The long rail under the top of a drop-leaf table joins two legs and backs the folding strut that holds up a leaf. Datum: the middle of the rail's top outer edge.

- The legs' 44 mm posts stand 412 mm apart, outer faces flush with the rail. Dowels of 8 x 40 mm enter each end 14, 44 and 70 mm down, and 10.5, 8.5 and 10.5 mm in from the outer face.
- A corner brace's 4 mm screw enters the inner face 23 mm from each end and 30 mm down, at 45 degrees towards the post, 20.6 mm long.
- The strut's tab lies on the outer face. Its 4 mm screws enter 13.5 mm, 13 mm to the right of the middle as seen from outside, 17.8 and 64.8 mm down.
- The strut pushes 68 N inward and 42 N down, 117 mm below the top edge.
- Heated rooms; 800 a year.

The tab's lower screw and the lowest dowel set the depth. At 80 mm the rail leaves 15 mm of wood below the screw and 10 mm below the dowel's centre.

Planed oak strip, 19 mm thick, is sawn square to 412 mm and bored in jigs. The strut's 68 N at mid-length bends the rail sideways by 7 N m at most, or 1.5 MPa on an 80 x 19 mm section. Its push below the rail also twists it, and the dowels at each end, spread over 56 mm, resist that.

Dowel holes are 21 mm deep, so a 40 mm dowel has room for glue. The brace's screws pass between the upper two dowels. The tab's pilot holes are 2.8 mm wide and 15 mm deep, which leaves about 3 mm of wood at the inner face.

The model, in FreeCAD:

```python
"""Side apron."""

from math import sqrt
import FreeCAD as App
import Part
from FreeCAD import Vector

PIN_RISE = 3.2
FRAME_X, POST = 250, 44
APRON = 19
SIDE_DEPTH = 80  # deep enough to back the leaf's support
SIDE_LENGTH = 2 * (FRAME_X - POST)
DOWEL = 8
DOWEL_DEPTH = 21
DOWEL_SPOTS = [(10.5, 14), (8.5, 44), (10.5, 70)]  # from the outer face and the top
CORNER_DEPTH, CORNER_PITCH, POST_FLAT = 60, 34, 12  # corner blocks, flush with the aprons' top edge, and the post's flat for them
CORNER_SCREW = (4, 35)
PILOT = 2.8
PILOT_DEPTH = 15
DRILL_POINT = 0.3  # of the diameter, at 118 degrees
TAB_SCREW_LINE = 13
APRON_TAB_HOLES = (-99, -52)
TAB_DROP = 120
X_AXIS, Y_AXIS, Z_AXIS = Vector(1, 0, 0), Vector(0, 1, 0), Vector(0, 0, 1)
# the two posts the apron joins, in the apron's own frame
LEGS = [
    App.Placement(Vector(FRAME_X - POST / 2, -POST / 2, 0), App.Rotation()),
    App.Placement(Vector(-(FRAME_X - POST / 2), -POST / 2, 0), App.Rotation(Z_AXIS, 90)),
]
CORNER = App.Placement(
    Vector(-POST / 2, -POST / 2, -CORNER_DEPTH / 2), App.Rotation(Z_AXIS, -45)
) * App.Placement(Vector(0, POST_FLAT / 2, 0), App.Rotation())
CORNER_BACK = 2 * sqrt(2) * (POST - APRON) - POST_FLAT
CORNER_THROUGH = APRON + CORNER_BACK / 2 - CORNER_PITCH


def end_dowels(length, spots):
    return [
        App.Placement(Vector(way * length / 2, -inset, -drop), App.Rotation(Y_AXIS, 90 * way))
        for way in (-1, 1)
        for inset, drop in spots
    ]


def corner_pilots():
    """Where the corner blocks' screws enter the side apron."""
    return [
        leg * CORNER * App.Placement(Vector(x, CORNER_THROUGH - APRON, 0), App.Rotation(X_AXIS, 90))
        for leg, x in zip(LEGS, (-CORNER_PITCH, CORNER_PITCH))
    ]


APRON_TAB_SCREWS = [
    App.Placement(Vector(-TAB_SCREW_LINE, 0, PIN_RISE - TAB_DROP - x), App.Rotation(X_AXIS, -90))
    for x in APRON_TAB_HOLES
]
SIDE_DOWELS = end_dowels(SIDE_LENGTH, DOWEL_SPOTS)
APRON_PILOT_DEPTH = CORNER_SCREW[1] - CORNER_THROUGH


def bore(body, places, d, depth):
    """Blind holes with the drill's point, each from just outside its mouth."""
    point = DRILL_POINT * d
    shank = Part.makeCylinder(d / 2, depth + d, Vector(0, 0, -depth))
    tip = Part.makeCone(0, d / 2, point, Vector(0, 0, -depth - point))
    drill = shank.fuse(tip)
    for at in places:
        tool = drill.copy()
        tool.Placement = at
        body = body.cut(tool)
    return body


# Along x, its origin in the middle of the top outer edge.
rail = Part.makeBox(SIDE_LENGTH, APRON, SIDE_DEPTH, Vector(-SIDE_LENGTH / 2, -APRON, -SIDE_DEPTH))
rail = bore(rail, SIDE_DOWELS, DOWEL, DOWEL_DEPTH)
rail = bore(rail, corner_pilots(), PILOT, APRON_PILOT_DEPTH)
rail = bore(rail, APRON_TAB_SCREWS, PILOT, PILOT_DEPTH)

result = rail
Part.show(result)
```
